Holds a glass filter in front of a camera's image sensor and keeps dust and stray light out. Datum: its seat, z = 0, forward positive.

- Filter: 14 x 17.5 x 1 mm, bonded in from the front.
- Seat: floor of a round well, flat over 27.9 mm. A mount flange passes over it at z = 2.55.
- An opening of 16 x 18 mm leads through the floor, which ends at z = -3.
- There a soft foam frame, opening 13 x 15 and 3 mm wide, presses forward; this part must meet its inner edge flush with the floor's back.
- Sensor: 4.28 x 5.70 mm picture at z = -4.29; light arrives up to 15 degrees off the axis.
- Two M1.6 x 4 screws at x = ±10.3, heads 3.2 x 1.3, needing 3 mm in the floor.
- 5,000 a year.

The piece is a disc with a short rectangular hood behind it. Neither has an undercut, so it drops out of a plain two-part die. It is cast in A380 and painted matt black against reflections.

The disc is 27.5 mm across and 2.2 mm thick, which stays 0.35 mm below the flange. A recess 1 mm deep takes the filter flush, with 0.3 mm a side for glue. The window behind it is 11 x 14.5 mm: it leaves a ledge of about 1.5 mm under the glass, and at 15 degrees the light needs only about 7 mm of the width.

The hood is 3 mm long with 1.2 mm walls at its end, 15.4 x 17.4 mm outside, and passes the opening with 0.3 mm all round. It ends level with the floor's back, so the foam closes on the hood itself and dust in that gap stays outside.

The screw heads sink 1.2 mm. That leaves 1 mm of metal beneath them and 3 mm of screw for the floor.

CAD program (OpenSCAD, mm):

```openscad
// Filter holder, drawn with z = 0 on its seat.
// The constants ending in _Z count from the camera shell's joint face, 1.8 mm
// behind that seat: WELL_Z is this part's seat, SEAT_Z that of the flange's shim.

$fn = 96;

DRAFT = 1.5;
CORE_DRAFT = 3;
LAND_Z = -1.2;
FLANGE_L = 11;
COLLAR_Z = 15.5;
SHIM_T = 0.2;
FLANGE_Z = COLLAR_Z - FLANGE_L;
SEAT_Z = FLANGE_Z - SHIM_T;
FILTER = [14, 17.5, 1];
FILTER_PLAY = 0.3;
WINDOW = [11, 14.5];
HOLDER_D = 27.5;
HOLDER_T = 2.2;
HOLDER_Z = SEAT_Z - 0.3;  // clear of the flange, whose shim may be as thin as 0.05
HOLDER_PITCH = 20.6;
HOLDER_HOLE = 1.8;
HOLDER_SINK = [3.6, 1.2];
WELL_Z = HOLDER_Z - HOLDER_T;
APERTURE = [13, 15];
HOOD_WALL = 1.2;
SOFT_R = 1;
eps = 0.01;

function lean(height, angle) = height * tan(angle);

// A rounded rectangle, size across at z = 0, that narrows upwards by DRAFT.
// before and beyond lengthen it at its wide and narrow ends.
module drafted(size, r, height, before = 0, beyond = 0) {
    hull()
        for (x = [-1, 1], y = [-1, 1])
            translate([x * (size[0] / 2 - r), y * (size[1] / 2 - r), -before])
                cylinder(h = before + height + beyond,
                         r1 = r + lean(before, DRAFT),
                         r2 = r - lean(height + beyond, DRAFT));
}

// A drafted round recess, d across at its floor.
module sink(d, depth) {
    cylinder(h = depth + eps, r1 = d / 2, r2 = d / 2 + lean(depth + eps, CORE_DRAFT));
}

module holder_casting() {
    hood = WELL_Z - LAND_Z;
    wall = HOOD_WALL + lean(hood, DRAFT);
    difference() {
        union() {
            cylinder(h = HOLDER_T, r1 = HOLDER_D / 2,
                     r2 = HOLDER_D / 2 - lean(HOLDER_T, DRAFT));
            mirror([0, 0, 1])
                drafted([APERTURE[0] + 2 * wall, APERTURE[1] + 2 * wall],
                        SOFT_R + wall, hood, before = eps);
        }
        translate([0, 0, -hood])
            drafted(APERTURE, SOFT_R, hood, before = eps);
        translate([0, 0, HOLDER_T])
            mirror([0, 0, 1]) {
                drafted(WINDOW, 1, HOLDER_T, before = eps, beyond = eps);
                drafted([FILTER[0] + 2 * FILTER_PLAY, FILTER[1] + 2 * FILTER_PLAY],
                        0.4, FILTER[2], before = eps);
            }
        for (x = [-1, 1])
            translate([x * HOLDER_PITCH / 2, 0, HOLDER_T - HOLDER_SINK[1]])
                sink(HOLDER_SINK[0], HOLDER_SINK[1]);
    }
}

difference() {
    holder_casting();
    for (x = [-1, 1])
        translate([x * HOLDER_PITCH / 2, 0, -eps])
            cylinder(h = HOLDER_T + 2 * eps, d = HOLDER_HOLE);
}
```
